Design the falling duct that leads chilled food from four dispensers, one above another, into a pot below. Nine stand side by side at a 102 mm pitch, so 900 are needed a year.

- Heights count from the duct's lower end. Dispenser spouts of 77 mm bore end at 122.5, 317.5, 512.5 and 707.5 mm, in a separate flat front plate, 90 wide and 1 thick, that closes the duct's front.
- The lower end stands in a soft pocket of 72.4 × 90.4 mm, 51 deep, over an opening of 70 × 88. The 72.4 runs from front to back and includes the front plate.
- A wall stands 82 mm behind the plate's front face. A rinse pipe crosses 862 mm up.
- Food must not catch on anything. Rinse jets strike all four walls.
- Staff lift it out by hand for washing.

Food falls past up to three other spouts, so the inside has to be smooth, with no ledge or screw. One folded U of 1 mm 304 gives three walls without a seam, and the front plate is welded across its open side.

The U is 90 mm wide with 71 mm sides. With the 1 mm plate that makes 72 mm, which enters the 72.4 mm pocket with 0.4 mm of play. Inside, 88 × 70 mm matches the opening below, so the pocket's ledge hides behind the duct's own wall.

The length of 785 mm ends 39 mm above the top spout's bore, and well below the rinse pipe. The two folded corners have a 2 mm inside radius, which a brush and the jets can clean.

Thin sheet is enough because only falling food loads it. The U weighs about 1.4 kg, easy to lift out. Laser cutting and two bends need no special tool.

The model, in CadQuery:

```python
"""Chute. Nothing stands into its fall. With the dispensers drawn back it lifts from its pocket.
Here it lies on its back wall, at z = 0, with its open front toward +z. Its height runs along y, from the middle; both ends are alike."""

import cadquery as cq

CHUTE_W = 90
CHUTE_DEPTH = 72
CHUTE_H = 785
CHUTE_T = 1

r = 2
flange = CHUTE_DEPTH - CHUTE_T

inside = (
    cq.Workplane("XY", origin=(0, 0, CHUTE_T))
    .box(CHUTE_W - 2 * CHUTE_T, CHUTE_H, flange - CHUTE_T, centered=(True, True, False))
    .edges("|Y and <Z")
    .fillet(r)
)

chute = (
    cq.Workplane("XY")
    .box(CHUTE_W, CHUTE_H, flange, centered=(True, True, False))
    .edges("|Y and <Z")
    .fillet(r + CHUTE_T)
    .cut(inside)
)

result = chute
```
